In a single-lever faucet, this part joins three hoses in the column to the mixing cartridge in a side boss. Datum: where the two axes cross; x up, y forward, z out along the boss.

- Boss: 34 mm bore, with a ledge at z 22. The cartridge (33.8 mm) clamps this part at z 26.
- Cartridge ports, 5 to 6 mm, at (x, y) = (7.5, 0), (0, 7.5), (0, −7.5). Its two 3 mm pegs, 2.5 mm long, are at (8.5, ±8.5).
- Hoses push in from below at (y, z) = (0, 9.8), (8.2, 4.7), (−8.2, 4.7), in that order. Nipples: 7.8 mm with an O-ring, 6.6 mm long; mouths at x −8.5. A guide below carries the hoses and keeps the pressure from pushing them out.
- The body's window between column and boss has its lower edge at x −9, and is 28.8 mm wide there, narrowing above x 5. This part must not turn in it.
- A 10 mm hose passes at z −5, y 0.
- Drinking water, 5 to 70 °C, 8.6 bar.

Three right-angle turns in so little room, in hot drinking water, suit one moulding. Glass-filled PPS keeps its size and strength at 70 °C and contains no lead.

A 33.9 mm flange, 4 mm thick, fills the space between ledge and cartridge; a chamfer leads it into the bore. Behind it, three tubes with 2 mm walls run to three sockets of 11.4 mm outside diameter. Where the two side tubes pass the middle socket, 1.2 mm is left between the bores. At 8.6 bar a socket's 1.7 mm wall sees 0.86 × (5.7² + 4²) / (5.7² − 4²) = 2.5 MPa at its bore.

Port pins and socket slides meet inside, so each elbow is cored without a loose piece. A pocket in the web keeps the plastic from becoming thick.

Two ribs run out through the window and stop 0.5 mm above its lower edge, 11.5 mm either side of centre. They limit turning to about 2.5°. The sockets leave 2 mm beside the passing hose. A small flat on the flange keeps the gate mark off the bore.

The part in CadQuery (millimetres):

```python
"""Valve seat. Three elbows on a flange; two ribs key it in the body's window."""

import cadquery as cq

SLIP = 0.1  # play a side between moulded pieces
BOSS_BORE = 34
LEDGE_Z = 22
SEAT_Z = 26
SEAT_FLAT = -8.5
SEAT_WALL = 2
PORT_R, PORT_D, INLET_D, INLET_DEPTH, INLET_BOSS, DOME_TOP = 7.5, 5.2, 8, 7.2, 11.4, 4.9
PORTS = [(PORT_R, 0), (0, PORT_R), (0, -PORT_R)]  # cold, hot, mixed
INLETS = [(0, 9.8), (8.2, 4.7), (-8.2, 4.7)]  # y and z of their hose sockets
PEGS, PEG_D, PEG_L = [(8.5, 8.5), (8.5, -8.5)], 3, 2.5


def turned(profile, plane="XZ", origin=(0, 0, 0)):
    """Revolves a profile of (radius, height) about the plane's y axis."""
    return cq.Workplane(plane, origin=origin).polyline(profile).close().revolve(360, (0, 0, 0), (0, 1, 0))


def make_seat_ports():
    ports = (
        cq.Workplane("XY", origin=(0, 0, SEAT_Z))
        .pushPoints(PEGS)
        .circle(PEG_D / 2 + SLIP)
        .extrude(-PEG_L - 0.3)
    )
    for (x, y), (_, z) in zip(PORTS, INLETS):
        end = z - 2.5
        profile = [(0, SEAT_Z), (PORT_D / 2 + 0.1, SEAT_Z), (PORT_D / 2 - 0.125, end), (0, end)]
        ports = ports.union(turned(profile, origin=(x, y, 0)))
    return ports


FLANGE_OD, FLANGE_EDGE = BOSS_BORE - SLIP, LEDGE_Z + 1  # a chamfer leads the seat into the bore and clears its corner
GATE_FLAT = FLANGE_OD / 2 - 0.6  # keeps the gate mark off the bore


def make_seat_sockets():
    floor = SEAT_FLAT + INLET_DEPTH
    sockets = turned(
        [(0, floor), (PORT_D / 2 - 0.1, floor), (PORT_D / 2 - 0.2, PORT_R), (0, PORT_R)],
        "YX",
        (0, *INLETS[0]),
    )
    profile = [
        (0, SEAT_FLAT),
        (INLET_D / 2 + 0.4, SEAT_FLAT),
        (INLET_D / 2 + 0.03, SEAT_FLAT + 1.2),
        (INLET_D / 2 - 0.03, floor),
        (0, floor),
    ]
    for inlet in INLETS:
        sockets = sockets.union(turned(profile, "YX", (0, *inlet)))
    return sockets


r, boss, tube = FLANGE_OD / 2, INLET_BOSS / 2, PORT_D / 2 + SEAT_WALL

seat = turned([(0, LEDGE_Z), (r - 0.3, LEDGE_Z), (r, FLANGE_EDGE), (r, SEAT_Z), (0, SEAT_Z)])

for (x, y), inlet in zip(PORTS, INLETS):
    z, top = inlet[1], x + DOME_TOP
    riser = cq.Workplane("XY", origin=(x, y, z)).circle(tube).extrude(LEDGE_Z - z)
    elbow = turned(
        [(0, SEAT_FLAT), (boss - 0.1, SEAT_FLAT), (boss, 0), (boss - 0.1 - x / 12, top), (0, top)],
        "YX",
        (0, *inlet),
    )
    seat = seat.union(riser).union(elbow.faces(">X").edges().fillet(4))

web_z = INLETS[0][1] + 1
web = (
    cq.Workplane("XY", origin=(0, 0, web_z))
    .polyline([(0, -tube - 0.3), (PORT_R, -tube - 0.1), (PORT_R, tube + 0.1), (0, tube + 0.3)])
    .close()
    .extrude(LEDGE_Z - web_z)
)
pocket_z = INLETS[0][1] + boss + 0.2
web_pocket = cq.Workplane("XY", origin=(0, 0, pocket_z)).box(
    PORT_R - tube, 5, LEDGE_Z - pocket_z, centered=(False, True, False)
)
gate = cq.Workplane("XY", origin=(0, GATE_FLAT, LEDGE_Z - 1)).box(
    FLANGE_OD, 2, SEAT_Z - LEDGE_Z + 2, centered=(True, False, False)
)
seat = seat.union(web).cut(web_pocket).cut(gate)

rib_z = INLETS[1][1] + 2
for side in (1, -1):
    rib = (
        cq.Workplane("XY", origin=(0, 0, rib_z))
        .polyline([(0, side * 9.5), (0, side * 11.6), (SEAT_FLAT, side * 11.5), (SEAT_FLAT, side * 9.6)])
        .close()
        .extrude(LEDGE_Z - rib_z)
    )
    seat = seat.union(rib)

result = seat.cut(make_seat_sockets()).cut(make_seat_ports())
```
